- Keeps walls and furniture off one rotor of a 76 g quadcopter. One shape must serve left- and right-handed pods. 400,000 a year.
- Datum: rotor axis; z up from the arm's mid height; 45° points to the craft's outer corner; mm.
- Mount: a motor tube 10.5 across above a deck at z 7.3, top z 11.4; and an ear at radius 7, 45°, top z 6.3, 1.7 thick, through which a 1.4 x 5 screw comes from below.
- Propeller: radius 34; lowest edge z 13.4 near the hub, 15.1 at the tip; top of the tip z 16.4.
- Room: the carton's wall is 50 from the axis on each outer side, and packing must fit between.
- A flat wall, with the craft tilted up to 45°, must touch the guard first.
- The craft's weight, 0.75 N, pushing up on a spoke must not bring it to the blade.

A guard should bend and spring back, so it is injection moulded in PP. It is symmetrical about the 45° line, which makes one mould serve both hands of pod.

A clip spans 212° of the tube, and a lug on the diagonal takes the screw and stops the guard turning.

Four spokes, at -30, 0, 90 and 120°, run below the blades and rise to the rim outside them. They are deep rather than wide, 2 x 3.8 mm at the clip and 1.4 x 2 mm at the rim, to resist a push from below. I estimate contact with the blade at about 1.3 N, to be tested.

The rim of four straight bars reaches at least 39.1 mm from the axis, 5.1 mm beyond the blade, and its upright face ends 3.0 mm below the blade's top. That keeps a wall off up to 60° of tilt. Fins on the rim's ends rise to z 17.5, past the blade tips.

The part in CadQuery (millimetres):

```python
"""Guard."""

from math import cos, radians, sin, tan
import cadquery as cq

RIB = 0.95
DRAFT, FINE_DRAFT = 1.0, 0.7  # on walls; on bosses and ribs
PLAY = 0.1
LEAD_IN = 0.3
LONG_SCREW = 5
PILOT_D = 1.1
DECK_Z = 7.3
TUBE_D = 10.5
GUARD_R, GUARD_CORNER_R, SPOKE_ANGLES, RIM_W = 39.6, 44.2, (-30, 0, 90, 120), 1.8
CLIP_D, CLIP_SPAN, LUG_R, LUG_D, FIN_L = 13.2, 212, 7, 3, 10
CLIP_H, RIM_H, RIM_Z, FIN_H = 4, 2.6, 12.7, 4.8
LUG_Z = 6.3
LUG_EAR = 1.7
SPOKE = ((5.7, 2, DECK_Z + CLIP_H / 2, 3.8), (16, 1.8, 8.9, 3.5), (26, 1.6, 9.1, 3), (34, 1.45, 10.3, 2.5), (GUARD_R, 1.4, RIM_Z, 2))


def slope(angle):
    return tan(radians(angle))


def polar(r, angle):
    return r * cos(radians(angle)), r * sin(radians(angle))


def spoke_section(r, width, z, depth):
    """A spoke's upright section: widest at the parting, with round edges."""
    edge = width / 2 - depth / 2 * slope(2 * DRAFT)
    points = [(width / 2, 0), (edge, depth / 2), (-edge, depth / 2), (-width / 2, 0), (-edge, -depth / 2), (edge, -depth / 2)]
    section = cq.Face.makeFromWires(cq.Wire.makePolygon(points, close=True))
    section = section.fillet2D(0.55, [v for v in section.Vertices() if abs(v.Y) > 0.1])
    return section.transformShape(cq.Plane((r, 0, z), (0, 1, 0), (1, 0, 0)).rG).outerWire()


spoke_ends = [cq.Vector(*polar(GUARD_R, a)) for a in SPOKE_ANGLES]
joints = [*spoke_ends[:2], cq.Vector(*polar(GUARD_CORNER_R, 45)), *spoke_ends[2:]]

# Rim of four straight bars
ways = [(joints[1] - joints[0]).normalized(), (joints[3] - joints[4]).normalized()]
ends = [joints[0] - ways[0] * 1.2, joints[4] - ways[1] * 1.2]
line = [ends[0], *joints[1:4], ends[1]]
outs = [(b - a).normalized().cross(cq.Vector(0, 0, 1)) for a, b in zip(line, line[1:])]
mitres = [outs[0], *((a + b) * (1 / (1 + a.dot(b))) for a, b in zip(outs, outs[1:])), outs[-1]]
edges = [[(p + m * (s * RIM_W / 2)).toTuple()[:2] for p, m in zip(line, mitres)] for s in (1, -1)]
guard = (
    cq.Workplane("XY", origin=(0, 0, RIM_Z - RIM_H / 2))
    .polyline([*edges[0], *edges[1][::-1]])
    .close()
    .extrude(RIM_H)
    .edges("|Z")
    .fillet(0.7)
    .faces("|Z")
    .edges()
    .fillet(0.6)
)

# Upright fins on the rim's ends
fin_root = cq.Sketch().rect(FIN_L, 1.3).vertices().fillet(0.3).reset()
fin_tip = cq.Sketch().rect(FIN_L - 2.6, RIB).vertices().fillet(0.3).reset()
for end, way, out in zip(ends, ways, (outs[0], outs[-1])):
    foot = cq.Plane(end + way * (FIN_L / 2 + 0.2) + out * 0.65 + cq.Vector(0, 0, RIM_Z - 0.5), way, (0, 0, 1))
    fin = (
        cq.Workplane(foot)
        .placeSketch(fin_root, fin_tip.moved(cq.Location(cq.Vector(1, 0, FIN_H + 0.5))))
        .loft(ruled=True)
    )
    guard = guard.union(fin)

# Clip round the motor tube, and the lug on its diagonal
bore_r, lean, waist = TUBE_D / 2, CLIP_H / 2 * slope(DRAFT), DECK_Z + CLIP_H / 2
points = [
    (bore_r, waist),
    (bore_r + lean, DECK_Z),
    (CLIP_D / 2 - lean, DECK_Z),
    (CLIP_D / 2, waist),
    (CLIP_D / 2 - lean, DECK_Z + CLIP_H),
    (bore_r + lean, DECK_Z + CLIP_H),
]
section = cq.Sketch().polygon([*points, points[0]]).vertices("<Y or >Y").chamfer(0.25).reset()
clip = (
    cq.Workplane("XZ")
    .placeSketch(section)
    .revolve(CLIP_SPAN, (0, 0, 0), (0, 1, 0))
    .rotate((0, 0, 0), (0, 0, 1), 45 - CLIP_SPAN / 2)
)
guard = guard.union(clip)

lug_top = DECK_Z + CLIP_H + PLAY
lug = (
    cq.Workplane("XZ")
    .polyline([
        (0, LUG_Z),
        (LUG_D / 2 - (waist - LUG_Z) * slope(FINE_DRAFT), LUG_Z),
        (LUG_D / 2, waist),
        (LUG_D / 2 - (lug_top - waist) * slope(FINE_DRAFT), lug_top),
        (0, lug_top),
    ])
    .close()
    .revolve(360, (0, 0, 0), (0, 1, 0))
    .translate((*polar(LUG_R, 45), 0))
)

# Straight pilot hole with a lead-in at the mouth
mouth_r = PILOT_D / 2 - 0.01 + LEAD_IN * slope(35)
floor = LUG_Z - LUG_EAR + LONG_SCREW + 0.6
bore = (
    cq.Workplane("XZ")
    .polyline([
        (0, LUG_Z),
        (mouth_r, LUG_Z),
        (PILOT_D / 2, LUG_Z + (mouth_r - PILOT_D / 2) / slope(35)),
        (PILOT_D / 2, floor),
        (0, floor),
    ])
    .close()
    .revolve(360, (0, 0, 0), (0, 1, 0))
    .translate((*polar(LUG_R, 45), 0))
)
guard = guard.union(lug).cut(bore)

# Deep, tapered spokes run level under the blades and rise to the rim outside them
spoke = cq.Workplane(obj=cq.Solid.makeLoft([spoke_section(*row) for row in SPOKE]))
for angle in SPOKE_ANGLES:
    guard = guard.union(spoke.rotate((0, 0, 0), (0, 0, 1), angle))

result = guard
```
